A robot's cable harness runs inside its lower arm, and I need the lid that closes the arm's outer side. Heights count from the shoulder axis, widths from the arm's centreline.

The lid lies on a milled pad 89 mm wide, from 135 to 505 mm up. Two windows under it, 54 mm wide and 56 high, are centred at 175 and 465 mm. Over each one the harness enters or leaves through a 45° conduit fitting with an M32 x 1.5 male thread 8 mm long and a 41 mm hexagon. The fittings are held by the lid alone, and the 36 mm steel conduits tug at them with every stroke. The arm offers eight M4 threads, 11 mm deep, at 36 mm to each side and at heights of 149, 263, 377 and 491 mm. It must keep out spatter, and people handle its edges. Yearly need: 1,500.

Because the conduits hang on this lid, its thickness comes from the thread. At 6 mm an M32 x 1.5 thread has four full turns; a 3 mm sheet would give two. I cut it from 5052-H32 plate, which is light on a moving arm and takes paint, and mill it.

The outline is 88 by 370 mm with 10 mm corners, so it stays inside the pad and covers both windows with a broad border. The eight screws pass through 4.5 mm holes. The end pairs stand 26 mm from the fittings' centres along the arm, close to where the conduits pull.

A panel of 54 by 130 mm is milled 3 mm deep between the fittings, well clear of both threads. The outer edges are chamfered by 0.5 mm for the hands that lift it off.

The model, in FreeCAD:

```python
"""Harness cover."""

import FreeCAD as App
import Part
from FreeCAD import Vector

RIGHT = Vector(0, -1, 0)
STOCK = 3  # each hole's cutter starts so far above its mouth
EDGE_BREAK = 0.5  # on the cut edges that a hand meets, where a piece is too large to be tumbled
CLEAR = {4: 4.5}


def panel(u0, u1, v0, v1, radius, y, thickness):
    """A plate with rounded corners, from y towards the robot's right."""
    plate = Part.makeBox(u1 - u0, thickness, v1 - v0, Vector(u0, y - thickness, v0))
    corners = [e for e in plate.Edges if e.BoundBox.YLength > thickness / 2]
    return plate.makeFillet(radius, corners)


def drill(mouth, d, depth):
    """The cutter of a through hole."""
    return Part.makeCylinder(d / 2, STOCK + depth + 2, mouth - RIGHT * -STOCK, RIGHT * -1)


def rim(part, y):
    """The edges that lie in the plane at that distance along the Y axis."""
    return [e for e in part.Edges if abs(e.BoundBox.YMin - y) < 0.01 and abs(e.BoundBox.YMax - y) < 0.01]


CONDUIT_THREAD = 32
HARNESS_FROM, HARNESS_TO, HARNESS_HALF, HARNESS_Y, HARNESS_T = 135, 505, 44, -172, 6
ARM_PORTS = (175, 465)
HARNESS_THREADS = [(x, z) for x in (-36, 36) for z in (149, 263, 377, 491)]
HARNESS_PANEL, HARNESS_PANEL_DEPTH = (-27, 27, 250, 380, 10), 3

cover = panel(-HARNESS_HALF, HARNESS_HALF, HARNESS_FROM, HARNESS_TO, 10, HARNESS_Y, HARNESS_T)
cover = cover.cut(panel(*HARNESS_PANEL, HARNESS_Y - HARNESS_T + HARNESS_PANEL_DEPTH, HARNESS_PANEL_DEPTH))
cover = cover.makeChamfer(EDGE_BREAK, rim(cover, HARNESS_Y) + rim(cover, HARNESS_Y - HARNESS_T))

holes = [drill(Vector(x, HARNESS_Y - HARNESS_T, z), CLEAR[4], HARNESS_T) for x, z in HARNESS_THREADS]
holes += [drill(Vector(0, HARNESS_Y - HARNESS_T, z), CONDUIT_THREAD, HARNESS_T) for z in ARM_PORTS]
result = cover.cut(holes)
Part.show(result)
```
